- Sits between a robot's base cover and its ball bowl: it carries the bowl and closes the round gap beneath.
- Datum: the bowl neck's upright axis, x pointing forward; heights from the floor plate's top.
- Base cover: two half shells, roof at 186 mm. The roof is open within 60 mm of the axis, and beyond that to y ±48 ahead of it and to y ±35 behind it. Four bosses, 8 mm at the root and slightly tapered, tops at 194 mm, at x ±19, y ±70. They take 3.5 mm screws from above.
- Surrounding covers are cut to 85.3 mm radius.
- Bowl: neck 163.5 mm across, foot at 196.5 mm. Two flanges inside its foot and a floor disc on top of them, each 2.5 mm thick, have locating holes of 4.2 to 4.3 mm at x 31, y ±66.5.
- Front cover: its top is held by a 3.5 mm screw pointing forward at 181 mm height; the cover's post ends at 85 mm radius.
- Load: about 1 kg, plus a hand leaning on the bowl.
- Seen from outside.
- Yearly need: 3,000.

The ring has to place five parts around one axis, so the features that do so are moulded into one ABS piece, which is painted.

Its wall is 85 mm in radius, 0.3 mm inside the covers, and rises from the roof at 186 to 200 mm, hiding the bowl's foot. A ledge at 196.5 mm carries the neck all round. Two segments beyond y ±62 take the four screws. Sockets under them fit over the shells' bosses, so the ring also holds the two half shells together. Two 4 mm pegs, 5 mm high, reach through both the bowl and its floor disc.

At the front a tongue hangs down to 176 mm for the cover's screw. Its slot is open at the bottom, so the mould forms it without a side core. Apart from the sockets, walls stay between 2.1 and 2.7 mm.

The model, in CadQuery:

```python
"""Throat ring."""

import math
import cadquery as cq

CLEAR = {2.2: 2.5, 2.9: 3.2, 3: 3.4, 3.5: 4, 4: 4.5, 5: 5.5, 6: 6.6}
BASE_H = 186
THROAT_SCREWS = [(x, y) for y in (-70, 70) for x in (-19, 19)]  # from the throat's axis
THROAT_BOSS_H, THROAT_BOSS_D, THROAT_PEGS, THROAT_PEG_D = 8, 8, [(31, -66.5), (31, 66.5)], 4
STRIP_SCREW_Z = 181  # ties the front strip's top to the throat ring
SKIN = 2.5
RING_R, RING_H, TAB_Y = 85, 14, 62
RING_SEAT = BASE_H + THROAT_BOSS_H + SKIN
FLOOR_R = 78


def pegs(z, spots, d, length, draft):
    """Round bosses of diameter d at height z; draft narrows them as they go."""
    tip = d / 2 - abs(length) * math.tan(math.radians(draft))
    peg = cq.Solid.makeCone(d / 2, tip, abs(length), dir=cq.Vector(0, 0, math.copysign(1, length)))
    return cq.Workplane(origin=(0, 0, z)).pushPoints(spots).eachpoint(lambda loc: peg.moved(loc))


def turned(*profile):
    """Revolves corners (radius, z) about the z axis."""
    return cq.Workplane("XZ").polyline(profile).close().revolve(360, (0, 0, 0), (0, 1, 0))


top, under, tip = BASE_H + RING_H, RING_SEAT - SKIN, STRIP_SCREW_Z - 5

# for the front strip's screw
fork_sides = (
    cq.Workplane("YZ")
    .polyline([
        (-12, tip), (-2.1, tip), (-1.9, STRIP_SCREW_Z + 2), (1.9, STRIP_SCREW_Z + 2),
        (2.1, tip), (12, tip), (20, BASE_H), (-20, BASE_H),
    ])
    .close()
    .extrude(100)
    .edges("|X")
    .edges(">>Z[1]")
    .fillet(1.5)
)
fork = turned(
    (RING_R - 2.2, tip), (RING_R - 0.1, tip), (RING_R, BASE_H), (RING_R - 2.3, BASE_H)
).intersect(fork_sides)

# Two segments inside the ring, which take the throat screws.
tabs = (
    cq.Workplane(origin=(0, 0, under))
    .circle(FLOOR_R + 3)
    .extrude(SKIN)
    .cut(cq.Workplane(origin=(0, 0, under)).box(200, 2 * TAB_Y, SKIN, centered=(True, True, False)))
    .pushPoints(THROAT_SCREWS)
    .circle(CLEAR[3.5] / 2)
    .cutBlind(SKIN)
    .pushPoints([(0, -TAB_Y - 8), (0, TAB_Y + 8)])  # room for the bowl's sprue mark
    .circle(8 / 2)
    .cutBlind(SKIN)
)

ring = (
    turned(
        (RING_R - 2.3, BASE_H), (RING_R, BASE_H), (RING_R - 0.3, top), (RING_R - 2.7, top),
        (RING_R - 2.9, RING_SEAT), (FLOOR_R + 1.5, RING_SEAT), (FLOOR_R + 1.5, under), (RING_R - 2.5, under),
    )
    .faces(">Z")
    .edges(cq.selectors.RadiusNthSelector(-1))
    .fillet(1.5)
    .union(fork)
    .union(tabs)
    .union(pegs(under, THROAT_SCREWS, THROAT_BOSS_D + 4, -3, 2))  # sockets on the shells' bosses
    .cut(pegs(under, THROAT_SCREWS, THROAT_BOSS_D - 0.1, -3, -5))
    .union(pegs(RING_SEAT, THROAT_PEGS, THROAT_PEG_D, 2 * SKIN, 1))  # they place the bowl and the throat floor
)

result = ring
```
